This hollow shaft joins motor, brake and gear input in a robot joint. It turns at up to 3,030 rpm with about 2 N m. Places are from its gear end.

- 0 to 8: gear input, bore 23.965, with two flats 22.64 apart; a press fit.
- 10.5 to 17.5 and 46.5 to 53.5: ball bearings 25 × 37 × 7, inner rings tight.
- 20.5 to 42.5: motor rotor, bore 30.06, bonded; it needs a stop at 42.5.
- 53.5 to 61.6: brake parts, bore just over 25.
- 61.6 to 70.6: a nut that presses a 490 N spring on the brake. It is centred on the shaft up to 65, and threaded M24 × 1 from 67.1.
- Inside, a separate 18 mm tube turns at its own speed and must not touch.
- Everything slides on from the ends.
- 120 a year.

Torque hardly matters: 2 N m in a 25 mm shaft with a 19 mm bore is about 1 MPa. Fits decide this part, so it is turned from C45 in two chuckings, and the gear end and both bearing journals are ground.

The 19 mm bore clears the inner tube by 0.5 mm all round. The middle is 30 mm across for the rotor, with a 32 mm collar as its stop. The ends of that middle part are also the shoulders that the two bearings seat against.

The journals are 25.01 mm, for tight inner rings. The gear end is 24 mm, so a bearing passes over it, and it presses into the gear by 0.035 mm. Two flats 22.6 mm apart carry the torque there. Shallow tapers lead both bearings on. The rear journal runs on to centre the nut, and ends in the M24 × 1 thread.

CAD program (build123d, mm):

```python
"""Large motor shaft."""

from collections import namedtuple
from functools import cache
from build123d import *

LEAD = 0.5
SEAT_FIT = 0.01
Seam = namedtuple("Seam", "name outside band bore width lip ring screw count")
SEAM_LARGE = Seam("Large", 116, 111, 100, 11.5, 3, 10, (4, 12), 8)


class Large:
    """The joint's sizes. Heights are along the shaft's axis: its gear end lies at z = -35.5, its threaded end at 35.1."""
    name, seam, radius, port, mouth = "Large", SEAM_LARGE, 58, 57, 66.3
    rim, slope, room, core, pocket, pocket_x, blend = 39.5, 19, 54, 47, 97, 28, 6
    lid = ((0, 19, 59), (8, 15, 58.2), (16, 11, 55.5), (22, 7.5, 49), (26, 5.5, 34), (27.2, 5, 14))  # rise, tilt, radius
    face, case, case_d, body_d, output_d, cup_d = -63.5, (-59, -47, -26), 107, 88, 82, 62  # strain wave gear, size 25
    case_pcd, case_screw, case_count = 97, (4, 20), 12
    flange_pcd, flange_screw, flange_count, web, rim_bore, pilot_d, dowel = 68, (5, 16), 8, 7, 84, 40, (4, 10)
    hollow, journal, end_d, seat_d, shaft_bore, flats = (18, 16), 25, 24, 30, 19, 22.6
    tight, grommet, seal, bush = 0.035, (6, 1), (26, 4), (26, 4)  # the wave generator's press fit; length and wall; outside and width; flange and length
    bearing, bearing_d, bearing_w = "6805", 37, 7
    shield_t, stator_d, stator_bore, stack, winding, bulkhead = 4, 85, 52, (-14, 6), 4, (11, 19)
    star_z, star_t, star_d, star_root, star_tip, hub_h, hub_pitch, disc_d, disc_z = 23, 2, 48, 36, 8, 9, 1, 46, 7
    spring_t, spring_free, spring_fitted, spring_force, slip = 0.7, 1.6, 1.1, 490, 195  # slip: N m on the joint, whose gear bears 284 for a moment
    solenoid, pin_d, stroke, solenoid_screw, pin_force, pull_watts = (22, 14, 11), 4, 3.5, (3, 8), 2, 12
    posts, post_r, board_r, board_flat, magnet_d, socket_x = (18, 12), 45, 50, 44, 38, 28
    lead_r, lead_d, lead_hole, motor_plug, motor_plug_r, pin_hole = 33, 4.5, 13, (4.5, 11.2), 37.2, 1.9
    wire_x, wire_d, lanes, plug_d, pole_pitch, pole_hole = 50.5, 3.2, (-2.4, 2.2), 13, 6, 2.4
    gear, rated, peak, motor_torque, motor_kt, amps, plug_amps = 25, 108, 150, 1.4, 0.125, 16, (30, 60)  # 46 V give the peak torque at full speed
    grams = {"case": 620, "output": 520, "generator": 160, "stator": 470, "rotor": 190, "solenoid": 22, "pin": 2.5, "spring": 2.2}


HUB_JOURNAL = 3.5
TAPER, TAPER_SLOPE = 0.1, 5  # lead-in of a press fit on the motor shaft: depth, and length for each unit of it
BOTH = (-1, 1)


def outline(*points, plane=Plane.XZ):
    """A closed sketch through the points; a third number is the radius of the arc that leads to that point."""
    with BuildSketch(plane) as sketch:
        with BuildLine():
            for a, b in zip(points, points[1:] + points[:1]):
                RadiusArc(a[:2], b[:2], b[2]) if len(b) > 2 else Line(a[:2], b[:2])
        make_face()
    return sketch.sketch


def panel(plane, w, h, r=0, at=(0, 0)):
    """A rectangular sketch, with round corners if r is given."""
    with BuildSketch(plane) as sketch:
        with Locations(at):
            RectangleRounded(w, h, r) if r else Rectangle(w, h)
    return sketch.sketch


def generator_z(J):
    return J.case[2] - 1.5 - J.cup_d // 7, J.case[2] - 1.5


def front_bearing_z(J):
    return J.case[2] + 1


def hub_z(J):
    return J.star_z + J.star_t + J.spring_fitted


def motor_shaft_section(J, stock=0):
    """Its gear end and two journals are ground, and stock is what the lathe leaves on them; the other end is threaded for the hub."""
    (start, shoulder), top, neck = generator_z(J), hub_z(J) + J.hub_h, hub_z(J) + HUB_JOURNAL
    bore, thread_r, journal, seat = J.shaft_bore / 2, J.end_d / 2, (J.journal + SEAT_FIT) / 2 + stock, J.seat_d / 2
    end, front, stop, relief = thread_r + stock, front_bearing_z(J) + J.bearing_w, J.stack[1] + 1, 0.3 + stock
    taper, run = TAPER + stock, (TAPER + stock) * TAPER_SLOPE
    return outline(
        (bore, start), (end - relief, start), (end, start + relief), (end, shoulder), (journal - taper, shoulder), (journal, shoulder + run), (journal, front), (seat - LEAD, front), (seat, front + LEAD),
        (seat, stop), (seat + 1, stop), (seat + 1, stop + 1.5), (seat - LEAD, stop + 1.5), (seat - LEAD, J.bulkhead[0]), (journal, J.bulkhead[0]), (journal, neck - run), (journal - taper, neck), (thread_r, neck),
        (thread_r, top - LEAD), (thread_r - LEAD, top), (bore, top))


@cache
def make_motor_shaft(J):
    start, shoulder = generator_z(J)
    with BuildPart() as shaft:
        revolve(motor_shaft_section(J), Axis.Z)
        for s in BOTH:
            extrude(panel(Plane.XY.offset(start), J.end_d, 2, at=(0, s * (J.flats / 2 + 1))), shoulder - start, mode=Mode.SUBTRACT)
    return shaft.part


result = make_motor_shaft(Large)
```
